A servo's output wheel needs something that ends its travel against the housing. The wheel's top face is the datum.

The wheel offers a blind hole, 2.0 mm across and reamed 2.1 mm deep, 5.7 mm from its axis. Above it the aluminium housing has a curved track about that axis, open on its inner side. Its outer wall, at 7.2 mm radius, and its end faces reach from 0.4 to 2.5 mm. The part travels along this track without touching the wall and strikes an end at each limit.

Worst steady load: the servo stalls against the end with 0.63 N·m, which is 110 N at this radius. The part must never work loose, since it would fall into the gears. It runs in grease. Make 1,200 a year.

The pin stands free on one side, so bending at the wheel's face settles it. The housing touches it from 0.4 mm up to its top, on average 1.2 mm above the wheel. 110 N × 1.2 mm is 132 N·mm, and on a 2 mm shank that makes about 170 MPa. Tempered 42CrMo4 bears this several times over.

The head is 2.5 mm across, which leaves 0.25 mm to the track's outer wall, and 2.0 mm high, 0.5 mm under its roof. Its shoulder sits on the wheel and sets the depth. The shank is 2.0 mm long and 0.025 mm larger than the hole, so it is pressed in and needs no other fixing; a chamfer starts it.

Shank and head are turned in one chucking from tempered bar, then blackened. This covers a stall, but not a blow at full speed.

The part in CadQuery (millimetres):

```python
"""Stop pin. The shank is pressed into the output wheel as far as the head, which runs in the stop track."""

import cadquery as cq

edge_break = 0.2
stop_shank = (2.0, 2.0)
stop_head = (2.5, 2.0)
stop_press = 0.025

head = cq.Workplane("XY").circle(stop_head[0] / 2).extrude(stop_head[1])
shank = (
    cq.Workplane("XY")
    .circle((stop_shank[0] + stop_press) / 2)
    .extrude(-stop_shank[1])
    .faces("<Z")
    .edges()
    .chamfer(edge_break)
)

result = head.union(shank)
```
